Between a cold plate and a warm heat sink lie four thermoelectric modules, each 40 mm square and 3.8 mm thick. The space around them must be filled so that moist room air can't reach the plate, which may run below 15 °C, and so that little heat leaks back. The filler should also hold the modules in place while the stack is built. From the sink's centre the modules sit at x ±25, y ±22, and 4 mm bolts pass at x 0 and ±50, y ±22. The sink is 116 × 120 mm; the plate is 94 mm square, and softer filling continues beyond its edge. Module leads of 1.5 mm run out sideways through the gap. There are two such gaps in a unit, or 2,000 a year.

Closed-cell foam insulates, takes up no water and gives way round the leads, so it needs no grooves for them. One flat sheet, cut on a steel-rule die, covers the whole 116 × 120 mm sink face.

It is 5.5 mm thick when free. The modules set the gap at 3.8 mm, so the foam is squeezed by 31% and seals against both faces without taking much of the clamping force.

Four 40 mm square windows fit the modules closely and place them during stacking. The bolt holes are 4.5 mm. That leaves 2.75 mm of foam between hole and window, and 4 mm between the two rows of modules: narrow, but still cut and handled in one piece.

The model, in CadQuery:

```python
"""Foam template."""

import cadquery as cq

M4_CLEAR = 4.5
SINK_L = 116
SINK_H = 120
MODULE = 40
COLUMN = 25
ROW = 22
BOLTS = [(x, y) for x in (-2 * COLUMN, 2 * COLUMN, 0) for y in (-ROW, ROW)]
TEMPLATE_T = 5.5

template = (
    cq.Workplane("XY")
    .rect(SINK_L, SINK_H)
    .rarray(2 * COLUMN, 2 * ROW, 2, 2)
    .rect(MODULE, MODULE)
    .pushPoints(BOLTS)
    .circle(M4_CLEAR / 2)
    .extrude(TEMPLATE_T)
)

result = template
```
